- Job: hold the jacking screw that lifts one drive wheel of a robot cart off the floor when power has failed.
- It sits in the corner of two upright steel frame plates that meet at right angles. The screw's axis is 71 mm from the face of plate A and 50 mm from the face of plate B.
- Screw: M16 × 2, 60 mm under the head, turned from above. Backed off, the underside of its head is 310 mm above the floor. It must be stopped after 25 mm of travel.
- Thrust: up to 18 kN upward, rarely and slowly.
- Below it a suspension beam swings; the buffer on it rises to 255 mm above the floor.
- One is needed on each side of the cart, in mirrored corners; 600 a year.

The screw pushes 18 kN up into a corner, so the plate is welded along two edges, one to each frame plate. It is S355, 20 mm thick, cut by laser, 135 mm along plate B and 100 mm along plate A.

If the weld to plate B took everything, the moment would be 18 kN × 50 mm = 900 N m. Over 135 × 20 mm that is 100 MPa, well below yield, and plate A's weld relieves it further.

The thickness also gives 20 mm of M16 thread, 1.25 diameters. The thread is tapped after welding, so that heat can't distort it.

The upper face lies 285 mm above the floor. The screw's head lands there after 25 mm, so the plate itself is the stop. Its underside stays 10 mm above the buffer.

The free outer corner carries nothing and is cut off by 50 mm. The plate is flat, so turned over it fits the mirrored corner.

The part in CadQuery (millimetres):

```python
"""Jack plate. Welded into the corner of a web (plate A) and an outrigger (plate B), which take the jack's thrust.

x runs across the cart and y along it, both from its middle: plate A's face is at x = 311, plate B's at y = 435.
z = 0 is half the plate's thickness, 275 above the floor."""

import cadquery as cq

JACK_X, JACK_Y = 382, 485
JACKS = [(JACK_X, JACK_Y), (-JACK_X, JACK_Y)]  # axes of the two jacking screws, one on each side of the cart
FRAME_T = 6
WEB_X = 305
PIVOT_Y = 305
STOP_ARM = 125
OUTRIGGER_T = 10
JACK_PLATE = (135, 100, 20)
WEB_OUT = WEB_X + FRAME_T

(width, length, thickness), near = JACK_PLATE, PIVOT_Y + STOP_ARM + OUTRIGGER_T / 2
plate = (
    cq.Workplane("XY")
    .box(width, length, thickness, centered=(False, False, True))
    .translate((WEB_OUT, near, 0))
    .edges("|Z and >X and >Y")
    .chamfer(length / 2)
    .faces(">Z")
    .workplane(origin=(*JACKS[0], 0))
    .hole(16)  # M16
)

result = plate
```
